This part holds the cables and tubes where they reach a moving carriage. 300 a year.

- Datum: x and z from the axis of the wheel round the carriage, y rearward from the scale's axis.
- It is fastened to a vertical 2 mm steel flange whose outer face is at x = -104, from y = 54 rearward and up to z = 84.
- Cable entry: 44 x 44 mm, hole 28 mm, four M4 screws on a 34 mm square. Centre x = -152, z = 62; the entry's flange rests at y = 76.
- Signal cables need a 22 mm hole of their own, and four M10 unions are wanted as spares.
- The carriage slides along y past a bracket. Its flat faces lie 194 mm from the axis, at 143.5°, 161.75° and 180° from +x. Along the middle of each face, M3 studs stand in to 187.5 mm from the axis.
- Loads: cable drag, a few newtons, reversing.

An angle is enough: one leg on the carriage's flange, the other square across the path of the cables. It is 2 mm aluminium 5052, laser-cut, folded once and powder-coated. Two rivets, 40 mm apart, keep the short leg from turning under the cables' drag.

The wide leg reaches x = -176 and z = 86, which leaves 2 mm round the cable entry. The tight spot is its upper outer corner. Left square, it would lie 194 mm out toward the 161.75° face and touch the bracket. With a 5 mm radius it passes by 1.2 mm. Lower down, at z = 60, the straight outer edge passes the ends of that face's studs by 1.6 mm, so the leg can't grow wider there either.

The M4 clinch nuts sit in the sheet, so the entry is screwed on from the front. The signal hole lies low, at x = -133, z = 17, apart from the tubes. The spare unions take what room is left: two 10.2 mm holes beside the entry and two at the lower outer edge.

The model, in FreeCAD:

```python
"""Gland plate."""

import math

import FreeCAD as App
import Part
from FreeCAD import Vector

X, Y, Z = Vector(1, 0, 0), Vector(0, 1, 0), Vector(0, 0, 1)
BOTH = (-1, 1)


def at(x, y, z, out):
    """The place of a fastener: under its head, which looks along out."""
    return Vector(x, y, z), out


PLATE = 2
RIVET_HOLE = 4.1
M4_CLINCH = 5.4  # self-clinching nut: shank
CAR_X = 106
GLAND_X, GLAND_Z, GLAND_Y, GLAND_W, GLAND_T, GLAND_HOLES = -152, 62, 76, 44, 4, 34
SIGNAL_X, SIGNAL_Z, SIGNAL_HOLE = -133, 17, 22  # the signal cables pass the gland plate apart from the tubes
GLAND_RIVETS = [at(-CAR_X, GLAND_Y - 13, z, X * -1) for z in (30, 70)]
GLAND, SIGNAL_GROMMET = at(GLAND_X, GLAND_Y, GLAND_Z, Y * -1), at(SIGNAL_X, GLAND_Y, SIGNAL_Z, Y * -1)
GLAND_SCREWS = [at(GLAND_X + s * GLAND_HOLES / 2, GLAND_Y - GLAND_T, GLAND_Z + e * GLAND_HOLES / 2, Y * -1) for s in BOTH for e in BOTH]
SPARE_PORTS = [at(x, GLAND_Y, z, Y * -1) for x, z in ((-121, 75), (-121, 58), (-167, 26), (-167, 9))]


def folded(start, corner, end, t):
    """The section of a folded sheet: the outer face runs up from start to the corner, then along -X to end."""
    x, y = corner.x, corner.y
    centre = corner - Vector(2 * t, 2 * t, 0)
    diagonal = Vector(math.sqrt(0.5), math.sqrt(0.5), 0)
    a, b = Vector(x, centre.y, 0), Vector(centre.x, y, 0)
    c, d = end - Y * t, Vector(centre.x, y - t, 0)
    e, f = Vector(x - t, centre.y, 0), start - X * t
    return Part.Face(Part.Wire([
        Part.LineSegment(start, a).toShape(),
        Part.Arc(a, centre + diagonal * (2 * t), b).toShape(),
        Part.LineSegment(b, end).toShape(),
        Part.LineSegment(end, c).toShape(),
        Part.LineSegment(c, d).toShape(),
        Part.Arc(d, centre + diagonal * t, e).toShape(),
        Part.LineSegment(e, f).toShape(),
        Part.LineSegment(f, start).toShape(),
    ]))


def holes(shape, places, d, depth=8, above=1):
    """Drills the shape under each fastener's head."""
    for p, out in places:
        shape = shape.cut(Part.makeCylinder(d / 2, depth + above, p + out * above, out * -1))
    return shape


face, edge, top = -CAR_X + PLATE, GLAND_X - GLAND_W / 2 - 2, GLAND_Z + GLAND_W / 2 + 2
section = folded(Vector(face, 52, 0), Vector(face, GLAND_Y + PLATE, 0), Vector(edge, GLAND_Y + PLATE, 0), PLATE)
part = section.extrude(Z * top)
part = part.makeFillet(5, [
    e for e in part.Edges
    if abs(e.CenterOfMass.x - edge) < 1e-4 and abs(e.BoundBox.YLength - PLATE) < 1e-3 and e.BoundBox.ZLength < 1e-3
])
part = holes(part, GLAND_RIVETS, RIVET_HOLE)
part = holes(part, [GLAND], 28)
part = holes(part, [SIGNAL_GROMMET], SIGNAL_HOLE)
part = holes(part, GLAND_SCREWS, M4_CLINCH)
part = holes(part, SPARE_PORTS, 10.2)

result = part
Part.show(result)
```
